- Encloses the drives on a robot's outer arm; lifts off upward for service.
- Datum: the elbow axis and the frame's rim (z = 0), with x toward the tool shaft at 275. The rim's outline has radius 68.5 at the elbow and 60 at the shaft.
- Four frame lugs have M4 holes at z = 7: two at ±135° round the elbow, faces 62.4 mm from its axis, and two at x = 216.7, faces 55.7 mm off the centre line. Each hole is square to the rim's outline.
- Inside: two motors, 40 mm square with 6 mm notches at the corners, to z = 129 at (78, ±23); a motor plate out to y = 57 up to x = 107; at the shaft, a 64 mm flange with screws to z = 49 and a 40 mm nut to z = 65.
- A 37 mm collar on the 20 mm shaft rises to z = 277, comes down to z = 71 with up to 390 N, and turns with the shaft. The head of its clamp screw reaches 19.7 mm from the axis.
- A connector panel, top at z = 135.5, spans x = -30 to 122, ±36 wide, narrowing to ±25 from x = 88. Its connectors must be reachable.
- Flame class V0. 1,000 a year.

The contents are tall at the elbow and low at the shaft, and the cover follows them: a tower 139 mm high over motors and panel, falling to about 60 mm at the nose. At 1,000 a year a mould pays for such a shape, and PC-ABS comes in class V0. The wall is 2.5 mm throughout, with 1° of draft on the sides and edges rounded 4 mm outside and 2 inside.

The skirt stands 3 mm inside the rim's edge and clears the lugs by 0.5 mm. Its four 5 mm screw holes are drilled in a jig, so the mould opens straight and needs no side cores.

A conical turret, 120 mm high, surrounds the shaft. Its 42 mm mouth lets the collar pass with 2.5 mm all round and the screw's head with 1.3 mm, and the place where collar and nut meet lies about 50 mm down inside. The turret is no guard, though: while the collar is up, the mouth leaves 11 mm beside the shaft, room for a finger, and the collar then shears past the rim with up to 390 N. So a hand-crushing sign (ISO 7010 W024), 20 mm wide, is stuck on the shoulder in front of the turret. It is a printed film label, and the shoulder has just under 22 mm for it between the roundings of the turret's foot and the nose's edge. A sign stops no finger, so the robot may run only behind a guard that keeps hands away. The roof has an opening 3 mm smaller all round than the panel, which closes it from below.

The part in build123d (millimetres):

```python
"""Arm cover."""

import functools
import math
from build123d import *

OUTER = 275
DRAFT = 1


def polar(r, angle, at=(0, 0)):
    return at[0] + r * math.cos(math.radians(angle)), at[1] + r * math.sin(math.radians(angle))


def both(v):
    return -v, v


ARM_R = 68.5
NOSE_R = 60
QUILL_AT = (OUTER, 0)
FLANK = math.degrees(math.asin((ARM_R - NOSE_R) / OUTER))
LUG_SCREW_Z = 7
LUG_HOLE = 5
LUGS = [(215, 90 - FLANK), (0, 135), (0, -135), (215, FLANK - 90)]  # x at which the line of each hole meets the centre line, and the way the hole faces
COVER_INSET, COVER_WALL, COVER_H, COVER_EDGE = 3, 2.5, 139, 4
SHOULDER = [(345, 59), (200, 80), (100, 115)]  # (x, z) of the sweeping shoulder line; in front of the turret it bears the 20 mm warning label
BROW_X, BROW_R, CROWN_BACK, BACK_DROP = 86, 12, -34, (-80, 121)
CROWN_HALF, CHEEK_FACET = 50, (80, 85)  # half the crown's width; (y, z) that the side facet runs to
TOWER_FOOT_Z, TOWER_FOOT_X, TOWER_FOOT_HALF, TOWER_TOP_X, TOWER_TOP_HALF, TOWER_SPREAD = 56, 283, 22, 135, 29, 17
TURRET_H, TURRET_R, TURRET_TAPER = 120, 23.5, 5.5
TURRET_BLEND = 1.5  # at its foot, outside and inside
PANEL_OUTLINE = [(-30, -36), (88, -36), (122, -25), (122, 25), (88, 36), (-30, 36)]
PANEL_LAP = 3


def shape(points, plane=Plane.XY, r=0):
    """A polygon, with its corners rounded."""
    with BuildSketch(plane) as s:
        with BuildLine():
            Polyline(points, close=True)
        make_face()
        if r:
            fillet(s.vertices(), r)
    return s.sketch


def oblong(x0, x1, y0, y1, r=0, plane=Plane.XY):
    return shape([(x0, y0), (x1, y0), (x1, y1), (x0, y1)], plane, r)


def discs(d, places, plane=Plane.XY):
    with BuildSketch(plane) as s, Locations(*places):
        Circle(d / 2)
    return s.sketch


def stadium(r0, r1, length, z, straight=0):
    """Two circles joined by their tangents; the second runs on straight."""
    a = math.degrees(math.acos((r0 - r1) / length))
    p, q = polar(r0, a), polar(r1, a, (length, 0))
    end = length + straight
    with BuildSketch(Plane.XY.offset(z)) as s:
        with BuildLine():
            ThreePointArc(p, (-r0, 0), (p[0], -p[1]))
            if straight:
                for side in both(1):
                    Polyline((p[0], side * p[1]), (length + r1 / math.tan(math.radians(90 - (90 - a) / 2)), side * r1), (end, side * r1))
                ThreePointArc((end, r1), (end + r1, 0), (end, -r1))
            else:
                Line(p, q)
                Line((p[0], -p[1]), (q[0], -q[1]))
                ThreePointArc(q, (end + r1, 0), (q[0], -q[1]))
        make_face()
        if straight:
            fillet(s.vertices().filter_by_position(Axis.X, length, length + r1), 10 * r0)
    return s.sketch


def level(z):
    return Plane.XY.offset(z)


def rise(sketch, amount, taper=0, mode=Mode.ADD):
    extrude(sketch, amount, dir=(0, 0, 1), mode=mode) if not taper else add(drafted(sketch, amount, taper), mode=mode)


def drafted(sketch, amount, taper):
    """A sketch drawn up (or down) along z, narrowing by the draft angle."""
    faces = [f if f.normal_at().Z * amount > 0 else -f for f in sketch.faces()]
    return [Solid.extrude_taper(f, (0, 0, amount), taper) for f in faces]


def rod(d, z0, z1, places=((0, 0),), plane=Plane.XY, mode=Mode.ADD):
    extrude(discs(d, places, plane.offset(z0)), z1 - z0, dir=plane.z_dir, mode=mode)


def bore(d, z0, z1, places=((0, 0),), plane=Plane.XY):
    rod(d, z0, z1, places, plane, Mode.SUBTRACT)


def block(x0, x1, y0, y1, z0, z1, r=0, mode=Mode.ADD):
    rise(oblong(x0, x1, y0, y1, r, level(z0)), z1 - z0, mode=mode)


def cone(d0, d1, z0, z1, places=((0, 0),), plane=Plane.XY, mode=Mode.ADD):
    if z1 < z0:
        d0, d1, z0, z1 = d1, d0, z1, z0
    add([Solid.make_cone(d0 / 2, d1 / 2, z1 - z0, Plane(plane.from_local_coords((x, y, z0)), z_dir=plane.z_dir)) for x, y in places], mode=mode)


def creases(part, hollow=False):
    """The edges at which two faces meet at an angle, or only the inside corners among them."""
    normals = {}
    for f in part.faces():
        for e in f.edges():
            normals.setdefault(e, []).append(f.normal_at(e @ 0.5))
    return [e for e, n in normals.items() if len(n) == 2 and n[0].get_angle(n[1]) > 3 and not (hollow and n[0].cross(n[1]).dot(e % 0.5) > 0)]


ACROSS = Plane((0, 0, 0), (1, 0, 0), (0, -1, 0))  # places are (x, z); depth runs toward -y
ALONG = Plane.YZ  # places are (y, z); depth runs toward +x


def lug_plane(x, angle, rim=0):
    """On the cover's outer face at one of its screws; z points out of it."""
    lean = math.radians(DRAFT)
    r = ARM_R - COVER_INSET - x * math.sin(math.radians(FLANK)) - LUG_SCREW_Z * math.tan(lean)
    return Plane((*polar(r, angle, (x, 0)), rim + LUG_SCREW_Z), (*polar(1, angle + 90), 0), (*polar(math.cos(lean), angle), math.sin(lean)))


@functools.cache
def cover_body(w):
    """The cover's skin, or with w what lies that far inside it."""
    far = 2 * OUTER

    def inward(p, q):  # the line through p and q, moved w to its left
        n = Vector(p[1] - q[1], q[0] - p[0]).normalized() * w
        return [(p[0] + n.X, p[1] + n.Y), (q[0] + n.X, q[1] + n.Y)]

    spread, high = math.tan(math.radians(TOWER_SPREAD)), COVER_H - TOWER_FOOT_Z
    front = (TOWER_FOOT_X - TOWER_TOP_X) / high
    lean = (TOWER_FOOT_HALF + (TOWER_FOOT_X - TOWER_TOP_X) * spread - TOWER_TOP_HALF) / high

    def facet(*normal):  # a face of the tower, through its top front corner
        n = Vector(normal).normalized()
        return Plane(Vector(TOWER_TOP_X, math.copysign(TOWER_TOP_HALF, n.Y), COVER_H) - n * w, z_dir=n)

    with BuildPart() as tower:
        block(0, far, -far, far, 0, far)
        for plane in (facet(1, 0, front), facet(spread, 1, lean), facet(spread, -1, lean)):
            split(bisect_by=plane, keep=Keep.BOTTOM)
    with BuildSketch(ACROSS) as sweep_line:
        with BuildLine():
            ThreePointArc(*SHOULDER)
            brow = (2 * BROW_X - SHOULDER[2][0], 2 * COVER_H - SHOULDER[2][1])
            Polyline(SHOULDER[2], brow, (SHOULDER[0][0], brow[1]), SHOULDER[0])
        make_face()
        fillet(sweep_line.vertices().sort_by_distance((*SHOULDER[2], 0))[0], BROW_R)
        if w:
            offset(amount=w, kind=Kind.INTERSECTION)
    with BuildPart() as scoop:
        extrude(sweep_line.sketch, ARM_R + 9, both=True)
        add(tower.part, mode=Mode.SUBTRACT)
    with BuildPart() as p:
        rise(stadium(ARM_R - COVER_INSET - w, NOSE_R - COVER_INSET - w, OUTER, 0), COVER_H - w, DRAFT)
        a, b = inward(CHEEK_FACET, (2 * CROWN_HALF - CHEEK_FACET[0], 2 * COVER_H - CHEEK_FACET[1]))
        for side in both(1):
            extrude(shape([(side * a[0], a[1]), (side * b[0], b[1]), (side * a[0], b[1])], ALONG), far, both=True, mode=Mode.SUBTRACT)
        a, b = inward((2 * CROWN_BACK - BACK_DROP[0], 2 * COVER_H - BACK_DROP[1]), BACK_DROP)
        extrude(shape([a, b, (b[0], a[1])], ACROSS), far, both=True, mode=Mode.SUBTRACT)
        add(scoop.part, mode=Mode.SUBTRACT)
        fillet([e for e in creases(p.part) if e.center().Z > 1], COVER_EDGE / 2 if w else COVER_EDGE)
        foot, r = TOWER_FOOT_Z - 10, TURRET_R - w
        cone(2 * (r + (TURRET_H - foot) * math.tan(math.radians(TURRET_TAPER))), 2 * r, foot, TURRET_H + 0.01 * w, [QUILL_AT])
        fillet([e for e in creases(p.part) if foot < e.center().Z < TURRET_H - 1], TURRET_BLEND)
    return p.part


def cover_window():
    with BuildSketch(level(COVER_H - COVER_WALL - 0.2)) as s:
        add(shape(PANEL_OUTLINE))
        offset(amount=-PANEL_LAP)
        fillet(s.vertices(), 3)
    return s.sketch


@functools.cache
def moulded_arm_cover():
    with BuildPart() as p:
        add(cover_body(0))
        add(cover_body(COVER_WALL), mode=Mode.SUBTRACT)
        rise(cover_window(), 2 * COVER_WALL, mode=Mode.SUBTRACT)
    return p.part


with BuildPart() as p:
    add(moulded_arm_cover())
    for lug in LUGS:
        bore(LUG_HOLE, -COVER_WALL - 1, 1, plane=lug_plane(*lug))

result = p.part
```
